A withdrawable breaker drawer plugs onto live 400 V bars with three sprung contacts, and onto outgoing bars with three more. Its rear wall holds them and insulates them from the steel drawer. 1,000 a year.

Positions are from the left column of fixing holes and the top of the drawer's floor, in mm:

- Side walls: 5.2 holes at 0 and 502, heights 11.5 and 131.5.
- Contacts, 18 wide and 20 high, pass through at 70, 140 and 210, heights 52.5, 87.5 and 122.5; and at 352, 403 and 454, same heights.
- Their copper links lie on the front face, each with an M5 thread 22 left of its contact. Insulating hoods lie on the rear face, under the same screws.
- A control plug snaps into a 10 thick wall, in an opening 14 × 77.4 centred at 286, height 81.5.
- A steel rib on the floor, 5 thick and 23 high, passes through at 321.
- The drawer slides out under a lip at height 145.5.
- Pull on the drawer: up to 200 N.

This wall has to insulate six contacts and pass the pull of the drawer on to them. One board of 10 mm GPO-3 laminate does both, and the control plug's clips are made for that thickness. It is routed, so it needs no mould.

The board is 520 × 140.5 mm. It stands 1 mm above the floor and stays 4 mm under the lip.

Each contact has a window of 21 × 23 mm, 1.5 mm clear on every side and 0.7 mm at the routed corners. Beside it a 5.5 mm hole lets one screw clamp hood, board and link together. The rib stands on the floor, so its notch is open at the bottom.

Four 7 mm holes take the screws into the side walls. If the whole 200 N pulled at mid-span, the moment would be 200 × 502 / 4 = 25,100 N·mm. The plug's opening leaves 63 mm of height, or 63 × 10² / 6 = 1,050 mm³, so the stress stays below 24 N/mm².

The model, in CadQuery:

```python
"""Drawer back 250 A. The insulating rear wall that carries the six jaws.

The left column of fixing holes is at x = 52, the top of the drawer's floor at y = 8.5 and the wall's front face at z = 0.
"""

import cadquery as cq

SHEET, THIN = 2, 1.5
SHELF_TOP = 5
BOARD = 10
ROUTED_R = 3.5
CLEAR_6_3 = 7
SEAM = 4
DOOR_EDGE, COLUMN_SEAM = 10, 598
UNIT_W = COLUMN_SEAM - SEAM / 2 - DOOR_EDGE
UNIT_X = DOOR_EDGE + UNIT_W / 2
VERTICAL_XS = (122, 192, 262)
PULL_XS, PULL_Z, PULL_PITCH = (UNIT_X - 251, UNIT_X + 251), 80, 120
PULL_ZS = (PULL_Z - PULL_PITCH / 2, PULL_Z + PULL_PITCH / 2)
BASE_Z = SHELF_TOP + SHEET
DECK_Z = BASE_Z + THIN
OUT_XS = (404, 455, 506)
JAW_W = 18
JAW_SCREW = -22
HOOD_SCREW = 5
WEDGE_X = 332
WEDGE_W = 46
PLUG_X = 338
PLUG_Z = 90
PLUG = (12, 72)
PLUG_FLOAT = 1
CLIP = (1.2, 2.7)
FRAME_Z, BACK_H, PITCH, LINK = 96, 150, 35, 20
DRAWER_BAR_T = 5
DRAWER_BAR_X = WEDGE_X + WEDGE_W - 5
RIB_H = 23
WEDGE_GAP = 3


def about(x, y, width, height):
    """The corners of a rectangle with its middle at x, y."""
    return x - width / 2, y - height / 2, x + width / 2, y + height / 2


def window(x0, y0, x1, y1):
    """A cutter with routed corners, given by two corners."""
    return (
        cq.Workplane("XY")
        .box(x1 - x0, y1 - y0, 4 * BOARD)
        .edges("|Z")
        .fillet(ROUTED_R)
        .translate(((x0 + x1) / 2, (y0 + y1) / 2, 0))
    )


# The room that the rib on the drawer's floor needs in the wall.
rib_window = (
    DRAWER_BAR_X - DRAWER_BAR_T / 2 - WEDGE_GAP,
    BASE_Z - WEDGE_GAP,
    WEDGE_X + WEDGE_W + WEDGE_GAP,
    DECK_Z + RIB_H + WEDGE_GAP,
)

# The opening in which a half of the control connector floats.
clip_window = about(PLUG_X, PLUG_Z, PLUG[0] + 2 * PLUG_FLOAT, PLUG[1] + 2 * CLIP[1])

# The heights of a drawer's three poles.
levels = [FRAME_Z + k * PITCH for k in (-1, 0, 1)]
jaw_places = [*zip(VERTICAL_XS, levels), *zip(OUT_XS, levels)]

x0, y0 = PULL_XS[0] - 9, DECK_Z + 1
x1, y1 = PULL_XS[1] + 9, BACK_H

part = (
    cq.Workplane("XY")
    .box(x1 - x0, y1 - y0, BOARD, centered=False)
    .translate((x0, y0, -BOARD))
)

for x, z in jaw_places:
    part = part.cut(window(*about(x, z, JAW_W + 3, LINK + 3)))
part = part.cut(window(*clip_window)).cut(window(*rib_window))

result = (
    part.pushPoints([(x + JAW_SCREW, z) for x, z in jaw_places])
    .hole(HOOD_SCREW + 0.5)
    .pushPoints([(x, z) for x in PULL_XS for z in PULL_ZS])
    .hole(CLEAR_6_3)
)
```
